Where a 4.5 mm cable enters the moving leg of a positioner, a rubber grommet must grip it, and this part squeezes the grommet. The grommet, 6.6 mm across and 4.3 mm long, lies at the bottom of a pocket 6.5 mm wide and 7.5 mm deep, measured from the holder's end face, which is 9.5 mm across; the first 4.3 mm of the pocket are threaded M7 × 0.5. The grommet has to end up 4.0 mm long whoever tightens it, the cable passes through and bends just outside as the leg swings, and the user must be able to undo it with a common spanner; 600 a year, indoors.

"Whoever tightens it" means a positive stop instead of a torque. The head seats on the holder's face, and the stud is 3.5 mm long, so it always leaves 7.5 − 3.5 = 4.0 mm for the grommet. Rubber keeps its volume, so the grommet's bore closes by about 0.3 mm onto the cable.

The stud's first 1.2 mm are a relief, 6.3 mm across, which lets the head come down fully. The 2.3 mm beyond carry the thread. A 4.8 mm bore clears the cable all round and leaves a 0.75 mm wall at the relief. That is thin for a part that is undone at repairs, hence stainless 303, which also turns cleanly.

It is turned from bar, thread first. The head is 4 mm long and tapers from 9 to 7.6 mm. Two flats milled 7 mm apart take the spanner, and 1 mm of full rim stays below them to seat. The bore's mouth must not offer the bending cable an edge to rub on. A 0.3 mm chamfer at 45° would: it leaves a corner of 135° where it meets the bore, and the cable has only 0.15 mm of room a side before it bears there. So the mouth has a radius of 0.5 mm that runs smoothly into the bore; 0.6 mm of end face remains at the flats.

CAD program (CadQuery, mm):

```python
"""Gland screw."""

import cadquery as cq

GLAND_HEAD, GLAND_FLATS = (9, 7.6, 4), (7, 3)
GLAND_THREAD = 7
GLAND_STUD = 3.5
GLAND_RELIEF = (6.3, 1.2)
GLAND_BORE = 4.8
GLAND_MOUTH_R = 0.5


foot_d, tip_d, head_l = GLAND_HEAD
gland = (
    cq.Workplane("XZ")
    .polyline([
        (GLAND_BORE / 2, head_l),
        (tip_d / 2, head_l),
        (foot_d / 2, 0),
        (GLAND_RELIEF[0] / 2, 0),  # thread relief
        (GLAND_RELIEF[0] / 2, -GLAND_RELIEF[1]),
        (GLAND_THREAD / 2, -GLAND_RELIEF[1]),
        (GLAND_THREAD / 2, -GLAND_STUD),
        (GLAND_BORE / 2, -GLAND_STUD),
    ])
    .close()
    .revolve(360, (0, 0), (0, 1))
)
flats = (
    cq.Workplane("XY", origin=(0, 0, head_l))
    .pushPoints([(0, side * (GLAND_FLATS[0] + foot_d) / 2) for side in (1, -1)])
    .rect(foot_d, foot_d)
    .extrude(-GLAND_FLATS[1])
)
gland = (
    gland.cut(flats)
    .faces(">Z")
    .edges(cq.selectors.RadiusNthSelector(0))
    .fillet(GLAND_MOUTH_R)  # the bore's mouth, where the cable bends
)

result = gland
```
